Please design the last piece of a 16 kg robot arm, the one that grippers bolt to. Measure from the face that meets the wrist, with the tool toward -z.

The wrist's spigot is 90 mm across and 11 mm long, with eight radial M4 threads at z = -5.5. A rubber band, moulded 2.3 mm thick and 104 mm outside, is stretched over their screws onto a 101 mm seat. Next to it sits a light ring, 11 mm wide with a 101 mm bore, lit by eight LEDs on a round board. The board is 84 x 1.6 mm, with a 17 mm hole in its middle for leads, and M3 holes at radius 38 mm, at 0, 135 and 225 degrees.

A teach button (M8 x 0.75, at 270 degrees) and a socket (M10 x 0.75, at 90 degrees, 13 mm flange) enter from the side on 8 mm studs. Their leads plug in on top of the board. The tool face follows ISO 9409-1-50-4-M6.

The wrist turns it with up to 82 N m. Coolant splashes it. 300 a year.

Nearly every feature is round about one axis, so I turn it from 6061 in two chuckings, drill it in a jig and anodise it black.

The length comes from stacking the neighbours. Band and light ring take the first 22 mm. Behind them each side port needs a flat 14 mm spot face, centred at 30 mm, and then comes a 3 mm edge chamfer. With 1 mm before the spot face and 2 mm after it, that makes 42 mm.

The board lies on a step at 21 mm, so its LEDs shine through eight 6 mm windows under the light ring. Below it a shallow room, 66 mm wide, takes the leads, and a 10 mm well joins each port to that room.

The floor is 15 mm thick. The M6 threads are 9 mm deep, one and a half diameters in aluminium. Their drill stops at 12 mm, so 3 mm stays closed and no coolant reaches the board through them. At 82 N m each screw sees 82 / 0.025 / 4 = 820 N.

CAD program (CadQuery, mm):

```python
"""Tool flange."""

from math import radians, tan
import cadquery as cq

PITCH = {3: 0.5, 4: 0.7, 5: 0.8, 6: 1, 8: 1.25, 10: 1.5}  # ISO metric coarse
TAP_DRILL = {3: 2.5, 4: 3.3, 5: 4.2, 6: 5, 8: 6.8, 10: 8.5}
CLEAR = {3: 3.4, 4: 4.5, 5: 5.5, 6: 6.6, 8: 9, 10: 11}  # ISO 273 medium
SUNK_HEAD = 2.24  # ISO 10642 head over thread diameter
LEAD_IN = 0.5
BAND_T = 1.5  # depth of the band's seat; the band itself is thicker and stands out
SINK = 0.3  # radial screw heads under the band's seat

# Where two links meet: a spigot in a bore, and a ring of countersunk screws under a rubber band.
SOCKET_R = 52
SOCKET_BORE = 45  # radius
SOCKET_DEPTH = 11
SOCKET_M, SOCKET_COUNT = 4, 8  # screws
POST_THREAD = 6
TOOL_L, TOOL_R, TOOL_CHAMFER = 42, 52, 3
LIGHT_W = 11
WINDOW_D = 6
WINDOWS = 8
TOOL_BOARD_Z = -21
TOOL_SCREW_R = 38
TOOL_CAVITY_R = 33
TOOL_CAVITY_Z = -27
TOOL_SCREW_ANGLES = (0, 135, 225)
ISO_PCD, ISO_M, ISO_RECESS_D, ISO_RECESS, ISO_PIN, ISO_THREAD, ISO_PIN_DEPTH = 50, 6, 31.5, 6, 6, 9, 7  # ISO 9409-1-50-4-M6
TOOL_PORT_Z, TOOL_PORT_THREAD, PORT_SPOT = -30, 10, (14, 0.5)
PORT_THREADS = (8, 10)
PORT_DRILLS = (7.2, 9.2)
PORT_WELL_R, PORT_WELL_D, PORT_WELL_DEPTH = 27.5, 10, 6  # from each port up into the room under the board


def section(corners):
    """A round piece from half of its section, as (radius, z)."""
    return cq.Workplane("XZ").polyline(corners).close().revolve(360, (0, 0), (0, 1))


def around(r, angles, z=0.0):
    """Places on a circle: at the given angles, or so many evenly spaced, half a step off the x axis."""
    angles = [(k + 0.5) * 360 / angles for k in range(angles)] if isinstance(angles, int) else angles
    return [cq.Location((0, 0, 0), (0, 0, 1), a) * cq.Location((r, 0, z)) for a in angles]


def radial(r, angles, z):
    """Places on a cylinder, each with its z pointing outward."""
    return [at * cq.Location((0, 0, 0), (0, 1, 0), 90) for at in around(r, angles, z)]


def cut_at(body, places, tool):
    for at in places:
        body = body.cut(cq.Workplane(obj=tool.val().moved(at)))
    return body


def drill(body, places, d, depth, pointed=False):
    tip = d / 2 / tan(radians(59)) if pointed else 0
    tool = section([(0, 0), (d / 2, 0), (d / 2, -depth), (0, -depth - tip)])
    return cut_at(body, places, tool)


def tap(body, places, m, depth):
    """Blind threads, drilled three pitches deeper."""
    body = drill(body, places, m, depth)
    return drill(body, places, TAP_DRILL[m], depth + 3 * PITCH[m])


def countersink(body, places, m, depth, sunk=0.0):
    """For ISO 10642 heads whose top lies at the places."""
    top = SUNK_HEAD * m / 2 + sunk
    r = CLEAR[m] / 2
    tool = section([(0, sunk), (top, sunk), (r, sunk - (top - r)), (r, -depth), (0, -depth)])
    return cut_at(body, places, tool)


SEAT = SOCKET_R - BAND_T
TOOL_FACE = cq.Location((0, 0, -TOOL_L)) * cq.Location((0, 0, 0), (1, 0, 0), 180)
LIGHT_Z = -SOCKET_DEPTH - LIGHT_W
SOCKET_SCREWS = radial(SEAT - SINK, SOCKET_COUNT, -SOCKET_DEPTH / 2)
TOOL_WINDOWS = radial(SOCKET_R, WINDOWS, LIGHT_Z + LIGHT_W / 2)
TOOL_PORTS = radial(TOOL_R - PORT_SPOT[1], (270, 90), TOOL_PORT_Z)  # the teach button (M8) and the socket (M10)
TOOL_WELLS = around(PORT_WELL_R, (270, 90), TOOL_CAVITY_Z)
TOOL_PORT_DEPTH = TOOL_R - PORT_SPOT[1] - PORT_WELL_R - PORT_WELL_D / 4


def make_tool_flange():
    flange = section([
        (0, TOOL_CAVITY_Z),
        (TOOL_CAVITY_R, TOOL_CAVITY_Z),
        (TOOL_CAVITY_R, TOOL_BOARD_Z),
        (SOCKET_BORE - 1, TOOL_BOARD_Z),
        (SOCKET_BORE - 1, -SOCKET_DEPTH - 1),
        (SOCKET_BORE, -SOCKET_DEPTH - 1),
        (SOCKET_BORE, -LEAD_IN),
        (SOCKET_BORE + LEAD_IN, 0),
        (SEAT - LEAD_IN, 0),
        (SEAT, -LEAD_IN),
        (SEAT, LIGHT_Z),
        (TOOL_R, LIGHT_Z),
        (TOOL_R, -TOOL_L + TOOL_CHAMFER),
        (TOOL_R - TOOL_CHAMFER, -TOOL_L),
        (ISO_RECESS_D / 2 + LEAD_IN, -TOOL_L),
        (ISO_RECESS_D / 2, -TOOL_L + LEAD_IN),
        (ISO_RECESS_D / 2, ISO_RECESS - TOOL_L),
        (0, ISO_RECESS - TOOL_L),
    ])
    flange = countersink(flange, SOCKET_SCREWS, SOCKET_M, SEAT - SOCKET_BORE + 1, 2 * SINK)
    flange = drill(flange, TOOL_WINDOWS, WINDOW_D, SOCKET_R - SOCKET_BORE + 2)
    flange = drill(flange, [at * cq.Location((0, 0, 1)) for at in TOOL_PORTS], PORT_SPOT[0], 1)
    flange = drill(flange, TOOL_WELLS, PORT_WELL_D, PORT_WELL_DEPTH, pointed=True)
    for at, m, core in zip(TOOL_PORTS, PORT_THREADS, PORT_DRILLS):
        flange = drill(flange, [at], m, TOOL_PORT_THREAD)
        flange = drill(flange, [at], core, TOOL_PORT_DEPTH, pointed=True)
    flange = tap(flange, around(TOOL_SCREW_R, TOOL_SCREW_ANGLES, TOOL_BOARD_Z), 3, POST_THREAD)
    flange = tap(flange, [TOOL_FACE * at for at in around(ISO_PCD / 2, 4)], ISO_M, ISO_THREAD)
    return drill(flange, [TOOL_FACE * cq.Location((ISO_PCD / 2, 0, 0))], ISO_PIN, ISO_PIN_DEPTH)


result = make_tool_flange()
```
